In a mouse trap, this part pulls a wire noose up through a wooden block when the trigger lets go. Positions are from the top rear edge of the block, at the middle of the station.

It is anchored in two pilot holes of 1.8 mm, 19.5 mm deep, 8 mm ahead of the edge and 55 mm apart. The noose hangs from it by two eyes, its 2 mm legs 52 mm apart between centres. Those eyes must go from 84 mm ahead and 20 mm up, when set, to 55 mm ahead and 66 mm up. When set, a 1.8 mm holding wire lies across its middle, 80 mm ahead and 13 mm up, and must stay centred. A trigger hook stands 26 mm high in the middle, 38 mm ahead.

The noose must pull with at least 6 N when it is 10 mm or more below the top of its stroke, and a thumb sets it with at most 20 N. There is room for 68 mm of width and 90 mm of height. The trap needs 60,000 a year.

Spring and arms can be one piece of wire, so I bend the frame from 2 mm hard-drawn spring wire, bought coppered, on a wire former and stress-relieve it.

Two coils of 18 mm mean diameter and 6.05 turns stand apart, so that their arms pass either side of the hook. Together they give about 15 N mm per degree. The swing is 47°, and I add 20° of preload so that the noose still pulls at the top. Set, that is 67 × 15 = 1,000 N mm, or 16 N at the cross bar, 63 mm from the axis. Each coil sees about 700 MPa, under half the wire's strength; one coil alone would see twice that.

The legs are 2 mm in 1.8 mm pilots and go in 19 mm, with chamfered ends. The arms jog outward into ears 56.1 mm apart, just outside the noose's legs. The cross bar dips about 11 mm to a vee that centres the holding wire. The tight bends have a 4 mm centreline radius, gentle enough for hard wire.

The model shows the frame free, with arms that leave the coils at 73°. At the top of the stroke, where the noose stops against the block, the noose holds them at 53°. Bent to that held shape, the frame would have no preload: 10 mm below the top, some 10° into the swing, it would have 10 × 15 = 150 N mm and pull with about 3 N, not 6 N. Bent 20° further back, it has 30 × 15 = 450 N mm there, and pulls with about 8 N on a lever of 58 mm.

The frame must be held down by those 20° while the noose's eyes are closed round its ears. Free, it is 98 mm high; once the noose holds it, it is 88 mm, within the 90 mm of room.

The model, in CadQuery:

```python
"""Spring frame in its free shape; at the top of the stroke the noose holds its arms 20 degrees further forward."""

from math import ceil, cos, radians, sin, tan
import cadquery as cq

HEIGHT = 70
BORE_D = 50
SPRING_D, SPRING_BEND_R = 2, 4  # the least radius for hard wire, which lengthens the ears
PRELOAD = 20  # degrees that the noose holds the arms below their free angle
COIL_X, COIL_R, COIL_TURNS, COIL_SPLAY, LEG_Y = -33, 9, 6, 6, 27.5
COIL_PITCH = 2.5
LEG_DEPTH, LEG_CHAMFER = 19, 0.4
ARM_ANGLE, BOW_ANGLE, EAR_ANGLE, BOW_R = 53 + PRELOAD, 45 + PRELOAD, 50 + PRELOAD, 150
ARM_ROOT, ARM_LOWER, ARM_UPPER, EAR_JOG, EAR_ROOT, EAR_TIP = 7, 25, 29, 4, 1.7, 5.8
BOW_Y = 18  # half width of the splayed arms
DIP, DIP_Y = 13, 2  # the cross bar dips to a vee, which centres the holding wire
COIL = cq.Vector(COIL_X, 0, HEIGHT + COIL_R + SPRING_D / 2)
NOOSE_D = 2
NOOSE_Y = (BORE_D + NOOSE_D) / 2
EAR_Y = NOOSE_Y + (NOOSE_D + SPRING_D) / 2 + 0.05  # the legs of the noose lie just inside the ears


def slant(length, angle, y=0):
    """A step that rises at an angle from +x in the side plane, and goes y to the side."""
    return cq.Vector(length * cos(radians(angle)), y, length * sin(radians(angle)))


def winding(start, heading, radius, pitch, angle):
    """Half turns of a coil that starts at its rear, heading up (1) or down (-1), and runs toward -y."""
    arcs = []
    for i in range(ceil(angle / 180)):
        side = (-1) ** i
        half = cq.Vector(side * radius, -pitch / 4, 0)
        rise = cq.Vector(0, 0, side * heading * half.Length)
        turn = radians(min(180, angle - 180 * i))
        middle, end = [start + half * (1 - cos(a)) + rise * sin(a) for a in (turn / 2, turn)]
        arcs.append(cq.Edge.makeThreePointArc(start, middle, end))
        start = end
    return arcs


def bent_wire(points, radii):
    """Straight lines through the points, with a bend at each inner point."""
    edges, start = [], points[0]
    for before, corner, after, radius in zip(points, points[1:], points[2:], radii):
        back, ahead = (before - corner).normalized(), (after - corner).normalized()
        half_turn = (corner - before).getAngle(after - corner) / 2
        setback = radius * tan(half_turn)
        middle = corner + (back + ahead).normalized() * (radius / cos(half_turn) - radius)
        bend_start, bend_end = corner + back * setback, corner + ahead * setback
        edges.append(cq.Edge.makeLine(start, bend_start))
        edges.append(cq.Edge.makeThreePointArc(bend_start, middle, bend_end))
        start = bend_end
    return edges + [cq.Edge.makeLine(start, points[-1])]


def spring_path():
    """Leg, coil, bowed arm, ear and half the cross bar, about the middle of the coils' axis."""
    foot = cq.Vector(-COIL_R, LEG_Y, HEIGHT - LEG_DEPTH - COIL.z)
    top = cq.Vector(-COIL_R, LEG_Y, 0)
    leg = cq.Edge.makeLine(foot, top)
    coil = [arc.rotate(foot, top, COIL_SPLAY)
            for arc in winding(top, 1, COIL_R, COIL_PITCH, 360 * COIL_TURNS + 90 - ARM_ANGLE)]
    coil_end = coil[-1].endPoint()
    root = coil_end + coil[-1].tangentAt(1) * ARM_ROOT
    bow = root + slant(ARM_LOWER, ARM_ANGLE, BOW_Y - root.y)
    neck = bow + slant(ARM_UPPER, BOW_ANGLE, EAR_Y - EAR_JOG - BOW_Y)
    ear = neck + slant(EAR_JOG, EAR_ANGLE, EAR_JOG)
    corner = ear + slant(EAR_ROOT + EAR_TIP, EAR_ANGLE)
    vee = corner + slant(DIP, PRELOAD - 90, DIP_Y - EAR_Y)  # straight down once the noose holds the frame
    arm = bent_wire([coil_end, root, bow, neck, ear, corner, vee, vee - cq.Vector(0, DIP_Y, 0)],
                    [SPRING_BEND_R, BOW_R] + 4 * [SPRING_BEND_R])
    return cq.Wire.assembleEdges([leg] + coil + arm)


result = (
    cq.Workplane("XY", origin=(-COIL_R, LEG_Y, HEIGHT - LEG_DEPTH - COIL.z))
    .circle(SPRING_D / 2)
    .sweep(spring_path(), transition="transformed")
    .faces("<Z").edges().chamfer(LEG_CHAMFER)
    .mirror("XZ", union=True)
)
```
